The underside of our robot's iron base is open, and the cables inside need protection from grit and swarf. Close it, please.

The opening is 395 mm square with 103 mm corner radii. Round it is a machined seat, 428 mm square with 120 mm corners, 11 mm above the floor and facing down. It has eight M5 threads at (±206, ±60) and (±60, ±206) mm from the centre. Screw heads are 5 mm high, and nothing may touch the floor.

The plate carries no load. Condensed water and stray coolant must not collect on it. We fit 300 a year, and it comes off whenever someone works on the cables.

With no load to carry, a flat sheet is enough. I take 2 mm aluminium 5052-H32, which weighs about 0.9 kg at this size, where steel would weigh about 2.7 kg. It is laser-cut, so it needs no tool, and it has no bends.

The plate is 426 mm square with 119 mm corners, so it drops into the seat with 1 mm to spare on each side. Sheet and screw heads take 7 of the 11 mm, which leaves 4 mm above the floor.

Eight 5.5 mm holes match the threads. Four more holes of 8 mm, at ±100 mm from the centre, let water out. The plate is symmetrical, so it fits in any of its four positions and either way up.

The part in build123d (millimetres):

```python
"""Bottom plate."""

from build123d import *

CLEARANCE = {3: 3.4, 4: 4.5, 5: 5.5, 6: 6.6, 8: 9, 10: 11, 12: 13.5}


def corners(w, h):
    return [(u * w / 2, v * h / 2) for u, v in ((1, 1), (-1, 1), (-1, -1), (1, -1))]


FLOOR_PLATE = 426
FLOOR_PLATE_CORNER = 119
FLOOR_PLATE_SCREWS = [*corners(412, 120), *corners(120, 412)]
WEEP = 8
WEEP_HOLES = corners(200, 200)
COVER_SHEET = 2

with BuildPart() as plate:
    with BuildSketch():
        RectangleRounded(FLOOR_PLATE, FLOOR_PLATE, FLOOR_PLATE_CORNER)
        with Locations(*FLOOR_PLATE_SCREWS):
            Circle(CLEARANCE[5] / 2, mode=Mode.SUBTRACT)
        with Locations(*WEEP_HOLES):
            Circle(WEEP / 2, mode=Mode.SUBTRACT)
    extrude(amount=COVER_SHEET)

result = plate.part
```
